- Closes the round opening on the outside of a robot's shoulder and comes off for access to screws and cables.
- The seat is a flat milled face of 343 mm diameter round a 300 mm opening.
- Six M5 threads lie evenly on a 318 mm circle and run right through the seat's 15 mm rim into the room behind.
- A rubber gasket, 0.8 mm thick when squeezed, lies between.
- Inside is purge air at 10 mbar over the room, which must not leak away.
- A hose swings past outside, so nothing may stand proud to catch it.
- Paint mist and solvent wiping, 5 to 45 °C.
- 400 a year.

The air pushes with only 0.001 MPa × 70,700 mm² = 71 N, so strength does not set the thickness. Flush screws do. An M5 countersink 11.2 mm wide goes 2.85 mm deep. In 5 mm plate 2.15 mm remains under it, while 3 mm plate would be left with a knife edge. The thicker plate also keeps the gasket pressed between screws that stand 159 mm apart. The gasket can't stop air that comes up through the open threads, so the screws are set with thread lock, which seals them.

The cap is a plain disc of 338 mm, laser-cut from 5052-H32, which resists corrosion and is light to handle. The screw circle lies 10 mm inside the edge, so 4.0 mm of metal stays between each countersink and the broken edge. The six holes are drilled and sunk in a jig. Both edges are broken by 0.4 mm, for hands and so that the powder coat holds there.

CAD program (FreeCAD, mm):

```python
"""Shoulder cap."""

import math
import FreeCAD as App
import Part
from FreeCAD import Vector


def sin(angle):
    return math.sin(math.radians(angle))


def cos(angle):
    return math.cos(math.radians(angle))


def polar(radius, angle):
    return radius * cos(angle), radius * sin(angle)


def ring(circle, count, first=0.0):
    return [polar(circle / 2, first + 360 * k / count) for k in range(count)]


CLEAR = {3: 3.4, 4: 4.5, 5: 5.5, 6: 6.6, 8: 9, 10: 11, 12: 13.5, 16: 17.5}
EDGE_BREAK = 0.4
SHOULDER_CAP = 338


def turned(profile):
    points = [Vector(r, 0, z) for r, z in profile]
    face = Part.Face(Part.makePolygon(points + points[:1]))
    return face.revolve(Vector(0, 0, 0), Vector(0, 0, 1), 360)


def cutter(d, depth, sink):
    """What a machined feature takes away, about its own plane."""
    r = d / 2
    return turned([(0, 1), (sink / 2, 1), (sink / 2, 0), (r, r - sink / 2), (r, -depth), (0, -depth)])


thick = 5

cap = Part.makeCylinder(SHOULDER_CAP / 2, thick)
cap = cap.makeChamfer(EDGE_BREAK, [edge for edge in cap.Edges if isinstance(edge.Curve, Part.Circle)])

tool = cutter(CLEAR[5], thick, sink=11.2)
cap = cap.cut([tool.translated(Vector(x, y, thick)) for x, y in ring(318, 6)])

result = cap
Part.show(result)
```
